Two of these parts close round the root of each folding front arm of a quadcopter, one above and one below, and join it to the frame. The datum is the tube's axis at the middle of the clamp, with x outboard and y rearward.

- Tube: 30 mm outside, with 4 mm holes top and bottom at the datum. A lead grommet with a 14 mm flange faces rearward there.
- Frame plates: inner faces 17.5 mm above and below the axis. The pair must turn freely between them.
- M4 pivot bolt at x = 14, y = 24 and M4 lock bolt at x = -14, y = 24. The lock bolt's 4 mm square neck reaches 1.5 mm below the upper plate and must not turn.
- The arm swings 70 degrees past a cover. Ahead of the tube, stay within 17 mm of the middle at y = -25.
- Rotor at x = 190 pulls 17 N upward.
- Damp outdoor use; 12,000 parts a year.

With bolts 28 mm apart, the rotor puts 17 × 176 / 28 = 107 N on the lock bolt and 124 N on the pivot. Glass-filled nylon, injection moulded, carries that in thin-walled shapes, and making both halves alike needs only one mould.

Each half is a 2 mm wall round the tube with two lugs behind it. The lugs are 17.3 mm high, which leaves 0.2 mm to each plate. They are cored to 2 mm walls under a 4 mm top, and stand 15 mm apart so that the grommet's flange fits between them. Both have a square recess, 1.7 mm deep, because the lock bolt passes through one lug on a left arm and the other on a right arm.

A play of 0.05 mm would be too small. Damp takes little of it: glass-filled nylon swells by about 0.3%, but the halves rest on the tube, so only the 2.3 mm between tube and lug top counts, which grows by 0.007 mm, and the gap between the halves takes up the rest. A tube 0.1 mm over size, though, lifts each half by 0.05 mm, so nothing would be left for the mould's tolerance and the arm could bind. Of 0.2 mm, 0.14 mm is left for it, and the bolt's neck still enters its recess by 1.3 mm. The lock bolt draws the plates onto the lugs when it is tightened, so the locked arm isn't loose.

At the front each half has one screw seat and one pilot boss, so that a tapping screw from each side draws the pair shut. The faces stand back 0.2 mm there and 0.1 mm at the lugs, so the tube is squeezed before they meet. A peg fixes the tube. The front is shortened for the swing.

CAD program (CadQuery, mm):

```python
"""Front clamp."""

import math
import cadquery as cq

FRONT_LOCK_RADIUS = 28
DRAFT = 1
M3_CLEAR = 3.2
HEAD_POCKET = 5.8
TAPPING_PILOT = 2.3
ARM_D = 30
ROOT_PLAY, ROOT_WALL, ROOT_GAP = 0.2, 2, 0.1  # each half of a root: to its plate, its wall, and back from the split so that it squeezes the tube
PIVOT_BORE = 4.1
NECK_R = 0.8
NECK_RECESS = 1.7
PIVOT_OFFSET, LUG_L, LUG_W, LUG_TOP = 24, 18, 13, 4  # the front arms turn on lugs behind their tubes, so that they fold inside the canopy
ROOT_EAR_X, ROOT_BOSS_D, ROOT_BOSS_H, RING_FRONT_L = 7, 7, 9.5, 28
LEAD_GROMMET = (8, 11, 14)  # bore, hole and flange: the front motors' leads leave the tube between the lugs, beside the pivot
EAR_Y = 19.2
SCREW_SEAT = 3.5  # split plane to the seat of the screw's head
CLAMP_GAP = 0.2
PEG_D = 3.8
PEG_H = 2
PLATE_GAP = 35
UPPER_Z = PLATE_GAP / 2  # tube's axis to the underside of the upper plate
ROOT_H = UPPER_Z - ROOT_PLAY
RING_L = FRONT_LOCK_RADIUS + LUG_W


def slope(angle):
    return math.tan(math.radians(angle))


LUGS = [(side * FRONT_LOCK_RADIUS / 2, PIVOT_OFFSET) for side in (1, -1)]
ROOT_EAR, ROOT_BOSS = ((side * ROOT_EAR_X, -EAR_Y) for side in (1, -1))


def taper(d, height, base, angle=DRAFT):
    """A round boss or core on its base point that narrows upward, or widens if the angle is negative."""
    return cq.Solid.makeCone(d / 2, d / 2 - height * slope(angle), height, cq.Vector(*base))


def along_arm(d):
    plane = cq.Plane(origin=(-RING_L, 0, 0), xDir=(0, 0, -1), normal=(1, 0, 0))
    return cq.Workplane(plane).circle(d / 2).extrude(2 * RING_L)


def neck_recess():
    """Keeps the lock bolt from turning in the half of a root that lies on top."""
    return (
        cq.Workplane("XY", origin=(0, 0, ROOT_H - NECK_RECESS))
        .pushPoints(LUGS)
        .rect(PIVOT_BORE + 0.1, PIVOT_BORE + 0.1)
        .extrude(NECK_RECESS)
        .edges("|Z")
        .fillet(NECK_R)
    )


def lugs(wall, height):
    """A front clamp's two lugs, at a depth under the outside."""
    width = LUG_W - 2 * wall
    return (
        cq.Workplane("XY")
        .pushPoints([(x, y - LUG_L / 2) for x, y in LUGS])
        .slot2D(LUG_L + width, width, 90)
        .extrude(height, taper=0.6)
    )


def front_clamp_outside():
    """x along the tube, y toward the lugs. Two like halves make a clamp: a screw from each draws it shut at the front, and pivot and lock bolt behind."""
    front, back = RING_FRONT_L / 2, RING_L / 2 - 0.5
    ring = (  # shorter at the front, where it swings past the canopy
        cq.Workplane("XY")
        .polyline([(front, -ARM_D), (back, 0), (back, ARM_D), (-back, ARM_D), (-back, 0), (-front, -ARM_D)])
        .close()
        .extrude(ROOT_H, taper=DRAFT)
    )
    return (
        along_arm(ARM_D + 2 * ROOT_WALL)
        .intersect(ring)
        .union(lugs(0, ROOT_H))
        .union(taper(ROOT_BOSS_D, SCREW_SEAT, (*ROOT_EAR, 0)))
        .cut(taper(HEAD_POCKET, ROOT_H, (*ROOT_EAR, SCREW_SEAT), -0.6))
        .union(taper(ROOT_BOSS_D, ROOT_BOSS_H, (*ROOT_BOSS, 0)))
        .cut(neck_recess())
    )


def front_clamp_inside():
    pivots = cq.Workplane("XY").pushPoints(LUGS).circle(PIVOT_BORE / 2).extrude(ROOT_H)
    leads = cq.Workplane("XZ").circle(LEAD_GROMMET[2] / 2 + 0.2).extrude(-ARM_D)
    screw = cq.Workplane("XY").center(*ROOT_EAR).circle(M3_CLEAR / 2).extrude(SCREW_SEAT)
    room = (
        along_arm(ARM_D)
        .cut(taper(PEG_D, PEG_H + 1, (0, 0, ARM_D / 2 - PEG_H), -DRAFT))
        .union(lugs(ROOT_WALL, ROOT_H - LUG_TOP))
        .union(pivots)
        .union(leads)
        .union(screw)
        .union(taper(TAPPING_PILOT + 0.2, ROOT_BOSS_H, (*ROOT_BOSS, 0), 0.6))
    )
    for gap, side in ((CLAMP_GAP, -1), (ROOT_GAP, 1)):
        room = room.union(
            cq.Workplane("XY", origin=(0, side * ARM_D, 0))
            .box(2 * RING_L, 2 * ARM_D, gap, centered=(True, True, False))
        )
    return room


result = front_clamp_outside().cut(front_clamp_inside())
```
